Seven small pistons press inward on a tube to centre a deburring blade; 2,800 are needed a year. Radii are from the tool's axis.

- Stepped bore, hard anodised: 12 mm outside radius 19.5, 9 mm inside it, with a 118° drill cone between them. The piston stops on this cone when the tube is centred. The 12 mm bore ends at radius 27.1, in a lead-in chamfer, and the seal must stay inside it.
- Tube: 25 mm diameter, hard anodised, crowned to 30 mm radius lengthwise. When centred it just touches the piston, at radius 12.5.
- The tube pushes the piston out by up to 3.5 mm, and the contact wanders up to 3.4 mm sideways across the piston's end.
- Outside, a chamber wall of radius 32.5 limits the travel.
- Seal: pneumatic U-cup, 9×12×2.1 mm. Dry air, 1 to 4.1 bar, so up to 46 N.
- Friction adds to the blade force and should be low; grease is allowed.

Low friction on a hard-anodised bore and tube points to acetal, in a PTFE-filled bearing grade. At 2,800 a year it is turned from rod, with nose, rod, cone and seal groove in one chucking.

The nose is flat, so the push stays along the piston's axis wherever the tube touches it. The rod is 8.9 mm, which leaves a flat 8.3 mm across inside the edge chamfer. The contact wanders 3.4 mm from the centre and the flat reaches 4.15 mm, so the rim never bears.

The shoulder is a cone like the drill's, placed so that the nose stands at radius 12.5 when the piston is home. It is relieved to 11.5 mm at its edge, where the reamer stops short of the cone.

The 11.9 mm body and the rod both guide, one on each side of the shoulder. The groove is 2.5 mm wide with a 9 mm root. At 15.3 mm long, the piston can move out 4.2 mm before its edge meets the chamber wall, against the 3.5 mm needed. At 3.5 mm out the groove ends at radius 26.7, so the seal is still in the bore.

The model, in FreeCAD:

```python
"""Radial piston. Z points outward from the nose, which stands at radius 12.5 when the piston is home."""

from math import radians, tan
import FreeCAD as App
import Part
from FreeCAD import Vector

EDGE = 0.3
CUP_GLAND_W = 2.5
CUP_GLAND_DEPTH = 1.5
TUBE_D = 25
RADIAL_BORE = 12
SEAT_R = 19.5
RADIAL_D, RADIAL_SEAT_D, ROD_D, RADIAL_L, RADIAL_GLAND = 11.9, 11.5, 8.9, 15.3, 8.2
POINT = tan(radians(31))  # height of a 118 degree drill point for each mm of radius


def gland(d, z, depth, width):
    """Corners of a seal's groove in the diameter d, from z upward, for a bore of the next whole size."""
    root = round(d) - 2 * depth
    return [(d, z), (root, z), (root, z + width), (d, z + width)]


RADIAL_SHOULDER = SEAT_R - TUBE_D / 2
RADIAL_OUTSIDE = [
    (ROD_D - 2 * EDGE, 0), (ROD_D, EDGE), (ROD_D, RADIAL_SHOULDER - (RADIAL_BORE - ROD_D) / 2 * POINT),
    (RADIAL_SEAT_D, RADIAL_SHOULDER - (RADIAL_BORE - RADIAL_SEAT_D) / 2 * POINT), (RADIAL_D, RADIAL_SHOULDER + 0.6),
    *gland(RADIAL_D, RADIAL_GLAND, CUP_GLAND_DEPTH, CUP_GLAND_W), (RADIAL_D, RADIAL_L - EDGE), (RADIAL_D - 2 * EDGE, RADIAL_L)]


def half_section(outside):
    """Face to revolve about Z, between the axis and a list of (diameter, height) that runs upward."""
    corners = outside + [(0, outside[-1][1]), (0, outside[0][1])]
    points = [Vector(d / 2, 0, z) for d, z in corners]
    return Part.Face(Part.makePolygon(points + points[:1]))


piston = half_section(RADIAL_OUTSIDE).revolve(Vector(0, 0, 0), Vector(0, 0, 1), 360)

result = piston
Part.show(result)
```
